- This gear turns one wheel of a small maze robot; two of them share a pinion.
- Datum: the inboard end of the wheel hub, on the wheel's axis.
- Hub: aluminium, with a knurled spigot 10 mm across and 3 mm long, ending at a 15.5 mm shoulder.
- Pinion: brass, 31 teeth, module 0.3, 20 degree involute, 3 mm wide, level with the spigot; axis 14.55 mm away.
- Floor: 11 mm below the axis, with joints that step by 0.5 mm.
- The neighbouring wheel's axis is 27 mm away.
- Load: up to 0.8 N at the teeth, reversing, at 2,600 rpm. No lubricant, since it would reach the tyres.
- Make 20 a year.

With no lubricant allowed, I choose acetal, which runs dry and quietly on brass. The spacing asks for 2 × 14.55/0.3 − 31 = 66 teeth. The tips then reach 10.2 mm from the axis, which leaves 0.8 mm over the floor and 0.3 mm over the worst joint. The neighbouring gear is 6.6 mm away.

The gear is as wide as the spigot, 3 mm. The bending stress in a tooth is about 0.8/(3 × 0.3 × 0.4) = 2 MPa, so strength does not call for more.

The bore is 9.94 mm, a 0.06 mm press on the knurl, which bites into the acetal and carries the torque without a key or screw. Chamfers of 0.3 mm at both ends let it start straight either way round. Each tooth is thinned by 0.04 mm. The blank is turned and bored in one holding, then hobbed on that bore so that the teeth run true.

The part in CadQuery (millimetres):

```python
"""Wheel gear."""

import math
import cadquery as cq

lead_in = 0.3
spigot_d, gear_w, gear_grip = 10, 3, 0.06
module = 0.3
wheel_teeth = 66
backlash = 0.04
pressure_angle = 20


def gear_outline(teeth):
    """Involute teeth, the first one on +x, each thinned by the backlash."""
    pitch_r, pressure = module * teeth / 2, math.radians(pressure_angle)
    base_r, tip_r, root_r = pitch_r * math.cos(pressure), pitch_r + module, pitch_r - 1.25 * module

    def flank(r, tooth, way):
        roll = math.acos(min(base_r / r, 1))
        half = (math.pi * module / 2 - backlash) / (2 * pitch_r) + math.tan(pressure) - pressure - math.tan(roll) + roll
        angle = 2 * math.pi * tooth / teeth + way * half
        return r * math.cos(angle), r * math.sin(angle)

    outline = cq.Workplane("XY").moveTo(*flank(root_r, 0, -1))
    for k in range(teeth):
        outline = (
            outline.threePointArc(flank(pitch_r, k, -1), flank(tip_r, k, -1))
            .lineTo(*flank(tip_r, k, 1))
            .threePointArc(flank(pitch_r, k, 1), flank(root_r, k, 1))
            .lineTo(*flank(root_r, k + 1, -1))
        )
    return outline.close()


outline, bore = gear_outline(wheel_teeth), spigot_d - gear_grip
gear = outline.extrude(gear_w).faces(">Z").workplane(origin=(0, 0, 0)).hole(bore)

# the two rims of the bore are the only edges centred on the axis
bore_rims = cq.selectors.BoxSelector((-1, -1, -1), (1, 1, gear_w + 1))
result = gear.edges(bore_rims).chamfer(lead_in)
```
